Design the target that the end-of-travel sensors of a gantry see. One design should serve both axes, two pieces on each.

The sensors are inductive, M18, 80 mm long, with a range of 8 mm on steel. On the travel axis they hang through a 31.75 mm plate with a 4 mm nut on top, and the plate runs 83 mm above the beam that carries the target. On the lift axis they pass through a 19 mm wall, 80 mm from the ram's face.

A sensor must switch as the target's edge arrives, 10 mm past the working range, and stay on until the carriage has stopped: 20 mm further to the buffer, then 80 mm at most as that is crushed. There are 30 mm free on either side of the sensor's line. No load, much dust. Eighty a year.

Height comes first. Through the thick plate the sensor reaches at most 80 − 31.75 − 4 = 44 mm below it, so with 83 mm of room the target must stand at least 31 mm tall to be seen at all. At 40 mm the gap can be set to 4 mm, half the range, with 5 mm of sensor still in hand. The same 40 mm fits the lift axis.

Length follows from the overrun: 100 mm, plus the sensor's own 18 mm face. 150 mm covers that.

Square tube, 40 × 40 × 4 mm, gives a flat steel face wider than the sensor and flat sides to weld by, without the weight of a solid block. It is mild steel, so the sensor has its full range. The piece is one saw cut from stock, with no holes, welded on and painted with the beam or the ram.

The model, in FreeCAD:

```python
"""Sensor flag."""

import FreeCAD as App
import Part
from FreeCAD import Vector

w, h, length = 40, 40, 150
wall = 4
r = 6


def rounded_bar(w, h, r):
    """A solid bar about the origin, along X, with its long edges rounded."""
    bar = Part.makeBox(length, w, h, Vector(-length / 2, -w / 2, -h / 2))
    long_edges = [e for e in bar.Edges if e.BoundBox.XLength > length / 2]
    return bar.makeFillet(r, long_edges)


outside = rounded_bar(w, h, r)
inside = rounded_bar(w - 2 * wall, h - 2 * wall, r - wall)

result = outside.cut(inside)
Part.show(result)
```
